Each leg of a robot's pedestal is a square tube, 150 mm outside with a 6 mm wall, standing upright on a 20 mm steel floor plate. Design the piece between the two. It spreads the leg's load and gives both welds room.

Worst load on one leg: 21 kN down, when the arm brakes over that corner, and about 12 kN up on the opposite one. Measured from the leg's centre inward, parallel to the tube's sides, two anchor holes in the floor plate have their centres at 190 and 75 mm, and at 75 and 190 mm; they are 22 mm across. Stay clear of them. The hall is dusty and washed down. 2,000 a year.

A 300 mm square of 15 mm S235 leaves 75 mm of plate on every side of the tube. That is enough for a torch at the leg's weld and for a separate fillet round the outside. Its edge stays 29 mm short of the anchor holes.

Under 21 kN the pressure is 21,000 / 300² = 0.23 MPa. On the 75 mm overhang this bends the plate with 0.23 x 75² / 2 = 647 N mm per mm of width. Divided by 15² / 6 = 37.5, that is about 17 MPa. The outer fillet has 1.2 m of length to carry the uplift, so a small bead will do.

It is laser-cut flat, with corners of radius 8 so that the weld can run round without stopping. Only the upper edge is broken, by 0.5; the lower one disappears in the weld.

The part in FreeCAD (millimetres):

```python
"""Foot plate."""

import FreeCAD as App
import Part
from FreeCAD import Vector

EDGE_BREAK = 0.5  # chamfers on cut edges that a hand meets
FOOT, FOOT_T = 300, 15

plate = Part.makeBox(FOOT, FOOT, FOOT_T, Vector(-FOOT / 2, -FOOT / 2, 0))
corners = [e for e in plate.Edges if abs(e.CenterOfMass.z - FOOT_T / 2) < 1e-4]
plate = plate.makeFillet(8, corners)
top_edges = [e for e in plate.Edges if abs(e.CenterOfMass.z - FOOT_T) < 1e-4]
plate = plate.makeChamfer(EDGE_BREAK, top_edges)

result = plate
Part.show(result)
```
